The side walls of our cabinet are 0.5 mm steel sheet and drum when touched. Give me a stiffener to lie horizontally on the inside, three per wall, 180 mm apart: 360,000 a year.

Between the vertical drawer supports there is 366 mm of clear length. Drawer tracks cross the same area, 10 mm from the wall. The drawers also carry catches that slide past lengthwise, reaching to 4.5 mm from the wall. The closest one passes with its upper edge 12.5 mm below the middle of the top stiffener.

The load is a thumb or a knee, say 100 N on the outside. The wall is painted and baked after the stiffeners are on.

Depth gives stiffness, and the tracks allow less than 10 mm of it. I take a hat section 8 mm deep, which stays 2 mm clear of them and closes to a box against the wall.

The crown is 12 mm wide, so its side is 6 mm from the middle and the nearest catch passes 6.5 mm away. The feet may reach further, since at 0.5 mm thick they lie under the catch with 4 mm to spare. I make them 10 mm wide, for spot welds. With 32 mm over the feet, the bare strip between two ribs falls to 148 mm.

The material is 0.5 mm DC01, like the wall, so both heat evenly in the weld. The rib is roll formed and cut to 352 mm, about 7 mm short of the supports at each end. It keeps the wall from drumming, but a hard thumb between two ribs can still mark the sheet.

The part in CadQuery (millimetres):

```python
"""Side rib. Keeps a side panel from drumming; the drawers' catches pass between the crowns, clear above the feet."""

import cadquery as cq

T = 0.5  # sheet of case and drawers
RIB_L = 352
RIB_W = 12
RIB_H = 8
RIB_FOOT = 10

w, h = RIB_W / 2, RIB_H - T

# Hat section whose crown lies on 0 and whose flanges bear on a face at its height
rail = (
    cq.Workplane("YZ")
    .polyline([
        (-w - RIB_FOOT, h), (-w, h), (-w, 0), (w, 0), (w, h), (w + RIB_FOOT, h),
        (w + RIB_FOOT, RIB_H), (w - T, RIB_H), (w - T, T),
        (-w + T, T), (-w + T, RIB_H), (-w - RIB_FOOT, RIB_H),
    ])
    .close()
    .extrude(RIB_L)
)

# Bends: the inside radius is one thickness
rail = rail.edges("|X and (not (<Z or >Z or <Y or >Y))").fillet(T)
rail = rail.edges("|X and (<Z or >Z) and (not (<Y or >Y))").fillet(2 * T)

result = rail
```
